Design a belt tensioner's post for an outdoor wheel washer, five a year. It carries two ball bearings side by side, which press on the back of a 15 mm toothed belt.

- Bearings: 10 mm bore, 10 and 6 mm wide, touching each other. Together their middle stands 12.5 mm from the mounting plate.
- Contact: the plate-side shoulder may touch only the inner ring, within a 14.4 mm circle.
- Fixing: one M4 bolt, from the free end through the plate.
- Adjustment: at least 2.5 mm across the belt, by spanner. Only 4.5 mm is open between plate and bearings, too little for a spanner; the free end is open.
- Load: up to 150 N from the belt, in spray.

The spanner has to work from the free end, so that is where its flats go. The post runs 4.5 mm past the bearings, and there two flats are milled 8 mm apart.

The bolt hole, 4.5 mm wide, lies 1.5 mm off the axis. Half a turn therefore moves the bearings 3 mm. The offset runs parallel to the flats, which leaves 1.75 mm of wall under each; turned toward one flat, it would leave only 0.25 mm.

The foot is 4.5 mm of the original 12 mm hexagon bar. It serves as the bearings' shoulder, and its 13.9 mm corners stay clear of the outer ring. The journal is 10.01 mm in diameter for a light press, and the two bearings take up 16 mm of it. Overall length is 25 mm.

Free-cutting stainless 303 suits the turning, milling and drilling, and needs no coating against spray.

CAD program (OpenSCAD, mm):

```openscad
// Front idler post.

$fn = 96;

CLEAR_4 = 4.5;
LEAD_IN = 0.4;
BAY_X = 289;
PLATE_T = 8;
HOLDER_T = 6;
ROLLER_L = 300;
ROLLER_GAP = 1;
BAY_HALF = ROLLER_L / 2 + ROLLER_GAP + HOLDER_T;
INNER_FACE = BAY_X - BAY_HALF;
INNER_BACK = INNER_FACE - PLATE_T;
IDLER_BORE = 10;
IDLER_WIDTH = 10;
JOURNAL_FIT = 0.01;
LINK_BELT_X = 111.5;
POST_HEX = 12;
POST_THROW = 1.5;
SIDE_IDLER_WIDTH = 6;  // 6900
POST_FLATS = 8;
POST_FLATS_L = 4.5;
FRONT_IDLER_W = IDLER_WIDTH + SIDE_IDLER_WIDTH;
FRONT_HEX_L = INNER_BACK - LINK_BELT_X - FRONT_IDLER_W / 2;
FRONT_POST_L = FRONT_HEX_L + FRONT_IDLER_W + POST_FLATS_L;
POST_D = IDLER_BORE + JOURNAL_FIT;
eps = 0.01;

module hexagon(flats, h) {
    cylinder(r = flats / 2 / cos(30), h = h, $fn = 6);
}

// Round bar with a chamfered top end.
module round_bar(d, start, end, lead_in) {
    rotate_extrude()
        polygon([
            [0, start],
            [d / 2, start],
            [d / 2, end - lead_in],
            [d / 2 - lead_in, end],
            [0, end]
        ]);
}

module post() {
    difference() {
        union() {
            hexagon(POST_HEX, FRONT_HEX_L);
            round_bar(POST_D, FRONT_HEX_L - eps, FRONT_POST_L, LEAD_IN);
        }

        // Flats at the top end
        for (side = [0, 1])
            mirror([0, side, 0])
                translate([-POST_HEX / 2, POST_FLATS / 2, FRONT_POST_L - POST_FLATS_L])
                    cube([POST_HEX, POST_HEX / 2, POST_FLATS_L + eps]);

        // Off-centre screw hole
        translate([POST_THROW, 0, -eps])
            cylinder(d = CLEAR_4, h = FRONT_POST_L + 2 * eps);
    }
}

post();
```
